The deck of our robot has a hollow edge, and this part closes it at the rear. Four water pipes pass through.

Take the middle of the rear edge as datum, heights from the ground. The inner face stands upright from 770, where the deck's underside sheet meets it, to 840. It then slopes in to the edge of the deck plate, 97 further forward at 924. It is 810 long and meets a corner skirt at each end.

The pipes are 76 across and level, 840 high, at 140 and 305 each side of the middle. They may shift a few millimetres and must not touch. Their hoses' pull is taken elsewhere, so the part sees only knocks and a foot on the edge. It stands in spray. Quantity: 30 a year.

Band and shoulder could be two strips with a weld along the crease. One folded sheet saves that weld and gives a stiffer edge, so I use 3 mm mild steel with a single bend of 49°.

The pipes cross just at the crease. Each opening is therefore a slot over the bend, 84 wide, which leaves 4 mm on both sides of a pipe. It starts at 795, so 25 mm of upright band stays whole below it, and ends half way up the shoulder. Between neighbouring pipes at least 81 mm of folded metal remains, and 56 at each end.

The laser cuts the openings in the flat blank, before the bend. Small notches at the ends of the crease keep the corners free in the brake; the weld to the corner skirts fills them. The part is painted with the hull.

The model, in CadQuery:

```python
"""Rear skirt."""

import math
import cadquery as cq

BEND_R = 4  # inside radius
EDGE = 0.5  # broken edge
SEAM = 0.05  # off an edge that is welded to its neighbour
DECK_Z = 930
DECK_T = 6
HULL_TOP = DECK_Z - DECK_T
BAND_Z, CREASE_Z, SKIRT_T, RELIEF = 770, 840, 3, 2
DECK_NOSE = 405  # half width of the end faces
BAND = (647, 788, 1077)  # inside: half width, half length of the side, half length
CROWN_Y = 980  # half length at the top of the shoulder
INLET_X = (-305, -140, 140, 305)
INLET_Z = 840
INLET_HOLE = 84

half = DECK_NOSE - SEAM
rise = cq.Vector(0, BAND[2] - CROWN_Y, HULL_TOP - CREASE_Z)
shoulder = cq.Plane(origin=(0, 0, CREASE_Z), xDir=(1, 0, 0), normal=cq.Vector(1, 0, 0).cross(rise))


def section_point(along, out):
    """The (y, z) of a point on the shoulder's section: up the slope from the crease, and outward."""
    return shoulder.toWorldCoords((0, along, out)).toTuple()[1:]


# bent sheet, its inside face through the crease
bend = math.atan2(rise.y, rise.z)
outer_z = CREASE_Z + SKIRT_T * math.tan(bend / 2)
skirt = (
    cq.Workplane("YZ")
    .polyline([
        (0, BAND_Z),
        (0, CREASE_Z),
        (rise.y, HULL_TOP),
        section_point(rise.Length, SKIRT_T),
        (-SKIRT_T, outer_z),
        (-SKIRT_T, BAND_Z),
    ])
    .close()
    .extrude(half, both=True)
    .edges(cq.selectors.NearestToPointSelector((0, -SKIRT_T, outer_z)))
    .fillet(BEND_R + SKIRT_T)
    .edges(cq.selectors.NearestToPointSelector((0, 0, CREASE_Z)))
    .fillet(BEND_R)
)

relief = [
    (1, CREASE_Z - SKIRT_T),
    (-2 * SKIRT_T, CREASE_Z - SKIRT_T),
    section_point(SKIRT_T, 2 * SKIRT_T),
    section_point(SKIRT_T, -1),
]
for x in (-half, half):
    skirt = skirt.cut(
        cq.Workplane("YZ", origin=(x, 0, 0)).polyline(relief).close().extrude(RELIEF, both=True)
    )  # filled by the weld

# inlets, through the band and through the shoulder
skirt = skirt.cut(
    cq.Workplane("XZ")
    .pushPoints([(x, INLET_Z + INLET_HOLE / 2) for x in INLET_X])
    .slot2D(2 * INLET_HOLE + 2 * SKIRT_T, INLET_HOLE, 90)
    .extrude(2 * SKIRT_T, both=True)
)
skirt = skirt.cut(
    cq.Workplane(shoulder)
    .pushPoints([(x, 0) for x in INLET_X])
    .slot2D(INLET_HOLE * rise.Length / rise.z, INLET_HOLE, 90)
    .extrude(SKIRT_T + EDGE, both=True)
)

result = skirt
```
